This is the pressure body of a small air cylinder. Measure from its rod-end face.

The piston's rings run in a 32 mm bore; its back stops at 104 mm and leaves room for air over the last 2.5 mm. A cover's 31.94 mm spigot enters 14 mm, with an O-ring at 8.5 to 10.5 mm and a 1.5 mm chamfer at its end. Four M2.5 screws on 32.4 by 18.4 mm hold it, 5.5 mm deep, 1,600 N each. Four M5 host bolts pass right through on a 34 mm square; their 8.5 mm heads sink at the far end.

Air enters one side by Rc 1/8 threads at 10.5 and 100.5 mm, whose holes are 9.5 mm deep. Magnetic switches clamp along any other side with M3 square nuts, 5.5 by 1.8 mm; round 4 mm switches fit in grooves on the ports' side.

Pressure is 1.0 MPa, proof 1.5. Make 2,000 a year, at low cost.

Switch slots run the whole length, so I extrude the section in 6063-T6 and machine only what is round. The 45 mm square has three sides sunk 3 mm, each with an 8 mm rail; its slot takes the square nut behind a 1 mm lip. Behind the slot 3.2 mm of wall remains, 2.9 mm at the undercuts: 1.5 · 16.3/2.9 = 8.4 MPa at proof.

The fourth side has a strip 4.5 mm high. Without it there is 6.5 mm of wall for a 9.5 mm port hole; with it at least 1.2 mm of floor stays.

The bore is blind, with a 4 mm end wall, which saves a second cover and seal. From each port an offset 2.5 mm hole leads to the free room at that end, at 13.2 and 102.7 mm. Both open in undercuts 0.3 mm deep, so no ring meets a drilled edge. The bore's mouth widens to 33 mm to lead the seals in. Beside it the screw threads leave only 0.9 mm.

CAD program (FreeCAD, mm):

```python
"""Tube."""

import math

import FreeCAD as App
import Part
from FreeCAD import Vector

BORE = 32
SIDE, CORNER_D = 45, 60  # the square, and the circle that cuts its corners
TUBE_L = 108
TAN30 = math.tan(math.radians(30))
PIPE = (9.728, 0.907)  # R 1/8 in Rc 1/8, ISO 7-1: the diameter in the gauge plane, which is the port's face
PIPE_TAPER = 16
COVER_THREAD = (2.5, 0.45)
RECESS_DEPTH, RECESS_W = 3, 22.4  # three sides are sunk between the lobes, with flanks at 45 degrees
RECESS_SIDES = (0, 180, 270)  # degrees from +x: all but the port strip's side
RAIL_W, RAIL_MOUTH, RAIL_LIP = 8, 3.6, 1
RAIL_SLOT_W, RAIL_SLOT_H = 5.8, 2.3  # takes a DIN 562 M3 square nut
STRIP_W, STRIP_H = 14, 4.5
PORT_FACE = SIDE / 2 + STRIP_H  # above the bore's axis
GROOVE_AT, GROOVE_MOUTH, GROOVE_D, GROOVE_SUNK = 10.5, 3.6, 4.2, 1.8  # for round 4 mm switches
SECTION_R = 0.3
BOLT_PITCH, BOLT_HOLE, BOLT_SINK_D, BOLT_SINK_L = 34, 5.5, 9, 7  # four M5 mounting bolts, whose heads sink at the far end
SCREW_PITCH = (32.4, 18.4)
SCREW_TAP_L = 7
SCREW_DRILL_L = 8.5
HEAD_T = 4  # the bore is blind: the head wall is one with the tube
BORE_L, MOUTH_D = TUBE_L - HEAD_T, BORE + 1  # the mouth leads both seals in at 30 degrees
ROD_PORT_Z, HEAD_PORT_Z = 10.5, TUBE_L - 7.5
PORT_THREAD_L, PORT_DRILL, PORT_L, PORT_CHAMFER = 8, 8.4, 9.5, 0.5  # Rc 1/8; 6.6 of full thread behind the tap's lead
FEED_D, UNDERCUT_D, UNDERCUT_W = 2.5, BORE + 0.6, 2.6  # the offset feed holes open in undercuts, where no seal or ring meets their edges
FEED_Z = (ROD_PORT_Z + 2.7, BORE_L - UNDERCUT_W / 2)
UNDERCUT_RAMP = (UNDERCUT_D - BORE) / 2 / TAN30
TUBE_IN = [(MOUTH_D, 0), (BORE, (MOUTH_D - BORE) / 2 / TAN30), (BORE, BORE_L)]
ROD_UNDERCUT, HEAD_UNDERCUT = ([(BORE, z - UNDERCUT_W / 2 - UNDERCUT_RAMP), (UNDERCUT_D, z - UNDERCUT_W / 2), (UNDERCUT_D, z + UNDERCUT_W / 2), (BORE, z + UNDERCUT_W / 2 + ramp)]
                               for z, ramp in zip(FEED_Z, (UNDERCUT_RAMP, 0)))
PORT_IN = [(PORT_DRILL, -PORT_L), (PORT_DRILL, -PORT_THREAD_L), *[(PIPE[0] + z / PIPE_TAPER, z) for z in (-PORT_THREAD_L, -PORT_CHAMFER)], (PIPE[0] + 2 * PORT_CHAMFER, 0)]

Z_AXIS = Vector(0, 0, 1)


def half_section(outside):
    """Half the section of a round piece, between its contour and the axis."""
    contour = [(0, outside[0][1]), *outside, (0, outside[-1][1])]
    points = [Vector(d / 2, 0, z) for d, z in contour]
    return Part.Face(Part.makePolygon(points + points[:1]))


def groove_side(s):
    """The outline from a round corner to the top of the port strip, past a switch groove; s is the side, 1 or -1."""
    half = SIDE / 2
    corner = math.sqrt((CORNER_D / 2) ** 2 - half**2)
    groove_y = half - GROOVE_SUNK
    neck = groove_y + math.sqrt((GROOVE_D / 2) ** 2 - (GROOVE_MOUTH / 2) ** 2)
    near, far = GROOVE_AT - GROOVE_MOUTH / 2, GROOVE_AT + GROOVE_MOUTH / 2
    outer = Part.makePolygon([Vector(s * corner, half, 0), Vector(s * far, half, 0), Vector(s * far, neck, 0)])
    groove = Part.Arc(Vector(s * far, neck, 0), Vector(s * GROOVE_AT, groove_y - GROOVE_D / 2, 0), Vector(s * near, neck, 0)).toShape()
    inner = Part.makePolygon([Vector(s * near, neck, 0), Vector(s * near, half, 0), Vector(s * STRIP_W / 2, half, 0), Vector(s * STRIP_W / 2, PORT_FACE, 0)])
    return outer.Edges + [groove] + inner.Edges


def extruded_section():
    """The outline of the extrusion; the port strip points to +y."""
    half, floor = SIDE / 2, SIDE / 2 - RECESS_DEPTH
    corner_r = CORNER_D / 2
    corner = math.sqrt(corner_r**2 - half**2)

    # a sunk side with its rail, from the middle of the side to its corner
    rail = [
        (half - RAIL_LIP - RAIL_SLOT_H, RAIL_SLOT_W / 2),
        (half - RAIL_LIP, RAIL_SLOT_W / 2),
        (half - RAIL_LIP, RAIL_MOUTH / 2),
        (half, RAIL_MOUTH / 2),
        (half, RAIL_W / 2),
        (floor, RAIL_W / 2),
        (floor, RECESS_W / 2),
        (half, RECESS_W / 2 + RECESS_DEPTH),
        (half, corner),
    ]
    side = Part.makePolygon([Vector(x, -y, 0) for x, y in reversed(rail)] + [Vector(x, y, 0) for x, y in rail])

    # a round corner
    middle = corner_r * math.sqrt(0.5)
    arc = Part.Arc(Vector(half, corner, 0), Vector(middle, middle, 0), Vector(corner, half, 0)).toShape()

    # once around, each side followed by its corner
    edges = []
    for angle in (0, 90, 180, 270):
        if angle in RECESS_SIDES:
            edges += side.rotated(Vector(), Z_AXIS, angle).Edges
        else:
            edges += groove_side(1)
            edges.append(Part.makeLine(Vector(STRIP_W / 2, PORT_FACE, 0), Vector(-STRIP_W / 2, PORT_FACE, 0)))
            edges += groove_side(-1)[::-1]
        edges += arc.rotated(Vector(), Z_AXIS, angle).Edges
    return Part.Face(Part.Wire(edges))


def is_rounded(edge):
    """Whether an edge along the tube is rounded: the outer ones are, but for the ends of the round corners."""
    c = edge.CenterOfMass
    return (abs(edge.Length - TUBE_L) < 1e-4
            and max(abs(c.x), abs(c.y)) > SIDE / 2 - 0.1
            and math.hypot(c.x, c.y) < CORNER_D / 2 - 0.1)


def grid(pitch_x, pitch_y):
    return [(x, y) for x in (-pitch_x / 2, pitch_x / 2) for y in (-pitch_y / 2, pitch_y / 2)]


tube = extruded_section().extrude(Vector(0, 0, TUBE_L))
tube = tube.makeFillet(SECTION_R, [e for e in tube.Edges if is_rounded(e)])

# the bore with both undercuts
bore = half_section(TUBE_IN[:-1] + ROD_UNDERCUT + HEAD_UNDERCUT[:-1])
tube = tube.cut(bore.revolve(Vector(), Z_AXIS, 360))

for x, y in grid(BOLT_PITCH, BOLT_PITCH):
    tube = tube.cut(Part.makeCylinder(BOLT_SINK_D / 2, BOLT_SINK_L, Vector(x, y, TUBE_L - BOLT_SINK_L)))
    tube = tube.cut(Part.makeCylinder(BOLT_HOLE / 2, TUBE_L, Vector(x, y, 0)))

for x, y in grid(*SCREW_PITCH):  # threads of the cover screws
    tube = tube.cut(Part.makeCylinder(COVER_THREAD[0] / 2, SCREW_TAP_L, Vector(x, y, 0)))
    tube = tube.cut(Part.makeCylinder((COVER_THREAD[0] - COVER_THREAD[1]) / 2, SCREW_DRILL_L, Vector(x, y, 0)))

for z in (ROD_PORT_Z, HEAD_PORT_Z):  # Rc 1/8
    port = half_section(PORT_IN).revolve(Vector(), Z_AXIS, 360)
    port.Placement = App.Placement(Vector(0, PORT_FACE, z), App.Rotation(Vector(1, 0, 0), -90))
    tube = tube.cut(port)

for z in FEED_Z:
    tube = tube.cut(Part.makeCylinder(FEED_D / 2, PORT_FACE - BORE / 2 + 1, Vector(0, PORT_FACE, z), Vector(0, -1, 0)))

result = tube
Part.show(result)
```
